An open drone motor needs air drawn up past its coils, and this part, turning with the rotor at 4,300 rpm in rain and crop dust, has to draw it and cover the rotor's top. It sits on a flat web about 108 mm across with a 44 mm hub in the middle; six spokes, 9 mm wide and 60° apart, have M3 threads on a 72 mm circle, and the air comes up through the windows between them, from radius 26 to 48 mm. The propeller turns 12 mm above the web, and 1,500 of these are needed each year.

Blades, outlets and screw bosses would take long to mill, but all of them draw in one direction, so the part is moulded in PA6-GF30 without slides. It is light and doesn't rust.

It is a shallow lid, 108 across, 6 high and 2 thick, with 1.5° of draft. Eighteen blades start at radius 28, over the windows, and run out to the rim, stopping 0.4 above the web so that the rim and the screw bosses seat, and not the blades. Between them, 18 slots at radius 47.5 let the air out. At 450 rad/s the air's spin between the blades builds up about 0.6 × 450² × (0.0475² - 0.028²) = 180 Pa, before leaks.

Bosses of 10 stand over the spokes, each merged with a blade. The M3 heads sink 3 deep and end flush. The bore clears the hub by 0.2.

The model, in FreeCAD:

```python
"""Fan cover."""

import FreeCAD as App
import Part
from FreeCAD import Vector
from math import cos, radians, sin, tan

CLEAR = {2.5: 2.9, 3: 3.4, 4: 4.5}
CAP_SPOKES = 6
FAN_R, FAN_H, FAN_WALL, FAN_EDGE, FAN_DRAFT = 54, 6, 2, 1.2, 1.5
FAN_BORE_R, FAN_BLADES, FAN_BLADE_T, FAN_BLADE_IN, FAN_BLADE_GAP = 22.2, 18, 1.2, 28, 0.4
FAN_SLOT_R, FAN_SLOT_W, FAN_SLOT_ARC = 47.5, 5, 7
FAN_BOLT_R, FAN_BOSS_D, FAN_RECESS_D, FAN_SCREW_SEAT = 36, 10, 6.6, 3
ORIGIN, Z = Vector(0, 0, 0), Vector(0, 0, 1)


def polar(r, angle):
    return r * cos(radians(angle)), r * sin(radians(angle))


FAN_BOLTS = [polar(FAN_BOLT_R, k * 360 / CAP_SPOKES) for k in range(CAP_SPOKES)]


def around(shape, start=0):
    """Copies of a shape about the axis, one for each blade."""
    return [shape.rotated(ORIGIN, Z, start + k * 360 / FAN_BLADES) for k in range(FAN_BLADES)]


def fan_blade(height, lean):
    """One blade along x, thicker towards the cover's top."""
    wires = []
    for z, grow in ((FAN_BLADE_GAP, 0), (FAN_BLADE_GAP + height, height * lean)):
        x0, x1, y = FAN_BLADE_IN - grow, FAN_R + grow, FAN_BLADE_T / 2 + grow
        wires.append(Part.makePolygon([
            Vector(x0, -y, z), Vector(x1, -y, z), Vector(x1, y, z), Vector(x0, y, z), Vector(x0, -y, z),
        ]))
    return Part.makeLoft(wires, True, True)


def fan_slot(z, lean):
    """One air outlet on the x axis, narrower towards the top."""
    half = FAN_SLOT_R * radians(FAN_SLOT_ARC) / 2
    r0 = FAN_SLOT_W / 2
    r1 = r0 - FAN_WALL * lean
    profile = Part.makePolygon([
        Vector(FAN_SLOT_R - r0, -half, z),
        Vector(FAN_SLOT_R + r0, -half, z),
        Vector(FAN_SLOT_R + r1, -half, z + FAN_WALL),
        Vector(FAN_SLOT_R - r1, -half, z + FAN_WALL),
        Vector(FAN_SLOT_R - r0, -half, z),
    ])
    middle = Part.Face(profile).extrude(Vector(0, 2 * half, 0))
    end = Part.makeCone(r0, r1, FAN_WALL, Vector(FAN_SLOT_R, half, z), Z, 180)
    other_end = end.rotated(Vector(FAN_SLOT_R, 0, 0), Z, 180)
    return middle.multiFuse([end, other_end]).removeSplitter()


def fan_outside():
    """The fan cover before it is hollowed: its top with the screws' recesses."""
    lean = tan(radians(FAN_DRAFT))
    outside = Part.makeCone(FAN_R, FAN_R - FAN_H * lean, FAN_H)
    top_edge = [e for e in outside.Edges if e.BoundBox.ZMin > FAN_H - 0.01]
    outside = outside.makeFillet(FAN_EDGE, top_edge)
    recesses = [
        Part.makeCone(FAN_RECESS_D / 2, FAN_RECESS_D / 2 + FAN_H * lean, FAN_H, Vector(x, y, FAN_SCREW_SEAT))
        for x, y in FAN_BOLTS
    ]
    return outside.cut(recesses)


def fan_hollow():
    """The room under the cover's top, between its blades and bosses, with the holes through it."""
    lean, under = tan(radians(FAN_DRAFT)), FAN_H - FAN_WALL
    hollow = Part.makeCone(FAN_R - FAN_WALL, FAN_R - FAN_WALL - under * lean, under)
    hollow = hollow.cut(around(fan_blade(under, lean)))
    bosses = [
        Part.makeCone(FAN_BOSS_D / 2, FAN_BOSS_D / 2 + under * lean, under, Vector(x, y, 0))
        for x, y in FAN_BOLTS
    ]
    hollow = hollow.cut(bosses)
    holes = [Part.makeCylinder(CLEAR[3] / 2, FAN_SCREW_SEAT, Vector(x, y, 0)) for x, y in FAN_BOLTS]
    bore = Part.makeCone(FAN_BORE_R + FAN_WALL * lean, FAN_BORE_R, FAN_WALL, Vector(0, 0, under))
    slots = around(fan_slot(under, lean), 180 / FAN_BLADES)  # air outlets
    return hollow.multiFuse(holes + [bore] + slots).removeSplitter()


cover = fan_outside().cut(fan_hollow()).removeSplitter()

result = cover
Part.show(result)
```
